- Lifts one corner of an 88 g quadcopter; turns clockwise seen from above and blows down.
- Size class: 2 inch diameter, about 1.5 inch pitch.
- Hangs under its motor on a plain 1.5 mm steel shaft that stands 4.9 mm out of the bell. The bell's flat end is 3.4 mm across.
- Thrust: 0.22 N in hover, about 0.55 N at full steady speed, pushing toward the bell.
- Torque: 3 mN m steady at 38,000 rpm, 7.7 mN m peak. Speed reaches 50,000 rpm in bursts.
- Motor axes are 65 mm apart; the floor is 8.5 mm below the bell.
- Replaced by hand after crashes; stored damp.
- The maker moulds polycarbonate from 1 mm and filled nylon from 0.8 mm.
- 8,000 a year.

Thin blades save mass at the tip, where speed is highest. These go from 1.3 mm thick at the root to 0.65 mm at the tip, with 0.3 mm edges so that the mould fills. Polycarbonate and filled nylon cannot be moulded that thin here, so the material is plain nylon. It is less stiff when damp, and the blades will lose some twist at full speed.

Two blades span 52 mm, with a widest chord of 9.7 mm. The 38 mm pitch holds over the outer part. Further in, the slope is capped at 0.3, which keeps the blade shallow enough for a 5 mm hub.

The hub is pressed on, and thrust seats it against the bell. Its bore is 1.42 mm over the lowest 2.4 mm and 1.52 mm above, so the upper part guides the shaft without adding to the push. Four pockets lighten the hub. The grip at peak torque must be tested on conditioned parts.

The model, in CadQuery:

```python
"""Propeller CW. z = 0 is the hub's lower end; its upper end, at z = 5, meets the bell."""

from math import cos, pi, radians, sin, tan
import cadquery as cq

SHAFT_D = 1.5
PRESS = 0.02
PROP_D = 52
PROP_PITCH = 38
HUB_D, HUB_H, HUB_PARTING = 7.6, 5, 2.3
PROP_BORE = SHAFT_D - 0.08
PROP_LAND, PROP_GUIDE = 2.4, SHAFT_D + PRESS  # the bore grips over this length from below, and only guides the shaft above it
POCKET_IN, POCKET_OUT, HUB_SPOKE_W = 1.5, 2.9, 1.3
BLADE = (  # radius, leading edge, trailing edge, height of the chord's middle, thickness
    (2, 3.0, -2.9, 2.1, 1.3), (6, 4.3, -4.0, 2.2, 1.2), (10, 4.9, -4.8, 2.2, 1.1), (14, 5.0, -4.6, 2.2, 1.0),
    (18, 4.5, -3.4, 2.3, 0.85), (22, 3.3, -2.4, 2.4, 0.75), (26, 1.3, -2.1, 2.4, 0.65))
BLADE_SLOPE, BLADE_CAMBER, TIP_RAKE = 0.3, 0.04, 13  # steepest chord; camber per chord; degrees
BLADE_EDGE = 0.3  # land at both edges, so that the blade fills
DRAFT = 1


def blade_line(row, hand, lift):
    """Points across a blade from its trailing to its leading edge: the camber line, or with lift 1 and -1 the two faces."""
    radius, lead, trail, height, thick = row
    chord = lead - trail
    rise = chord * min(PROP_PITCH / (2 * pi * radius), BLADE_SLOPE)
    shares = ((0, 0), (0.2, 0.5), (0.45, 0.9), (0.7, 1), (0.9, 0.6), (1, 0))  # place along the chord, share of the thickness
    return [cq.Vector(radius, hand * (trail + chord * c), height + rise * (c - 0.5) + BLADE_CAMBER * chord * 4 * c * (1 - c) + lift * (BLADE_EDGE + (thick - BLADE_EDGE) * t) / 2) for c, t in shares]


hand = -1

sections = []
for row in BLADE:
    upper, lower = blade_line(row, hand, 1), blade_line(row, hand, -1)
    sections.append(cq.Wire.assembleEdges([
        cq.Edge.makeSpline(upper, parameters=list(range(6))), cq.Edge.makeLine(upper[-1], lower[-1]),
        cq.Edge.makeSpline(lower[::-1], parameters=list(range(6))), cq.Edge.makeLine(lower[0], upper[0])]))
rake = radians(hand * TIP_RAKE)
tip = cq.Plane(origin=(PROP_D / 2 - 0.15, hand * BLADE[-1][2], 0), xDir=(0, 0, 1), normal=(cos(rake), sin(rake), 0))
blade = cq.Workplane(obj=cq.Solid.makeLoft(sections)).cut(cq.Workplane(tip).rect(30, 30).extrude(10))

lean, up = tan(radians(DRAFT)), HUB_H - HUB_PARTING
hub = (
    cq.Workplane("XZ")
    .polyline([(0, 0), (HUB_D / 2 - lean * HUB_PARTING, 0), (HUB_D / 2, HUB_PARTING), (HUB_D / 2 - lean * up, HUB_H), (0, HUB_H)])
    .close()
    .revolve(360, (0, 0), (0, 1))
    .edges("<Z or >Z")
    .fillet(0.2)
)

spokes = (
    cq.Workplane("XY").rect(HUB_D, HUB_SPOKE_W).extrude(HUB_H)
    .union(cq.Workplane("XY").rect(HUB_SPOKE_W, HUB_D).extrude(HUB_H))
)
pockets = (
    cq.Workplane("XY").circle(POCKET_OUT).circle(POCKET_IN).extrude(HUB_H)
    .cut(spokes)
    .edges("|Z")
    .fillet(0.35)
)

# bore, with guide and lead-in for the shaft
bore = (
    cq.Workplane("XZ")
    .polyline([(0, 0), (PROP_BORE / 2, 0), (PROP_BORE / 2, PROP_LAND), (PROP_GUIDE / 2, PROP_LAND),
               (PROP_GUIDE / 2, HUB_H - 0.3), (PROP_GUIDE / 2 + 0.2, HUB_H), (0, HUB_H)])
    .close()
    .revolve(360, (0, 0), (0, 1))
)

result = (
    hub
    .union(blade)
    .union(blade.rotate((0, 0, 0), (0, 0, 1), 180))
    .cut(pockets)
    .cut(bore)
)
```
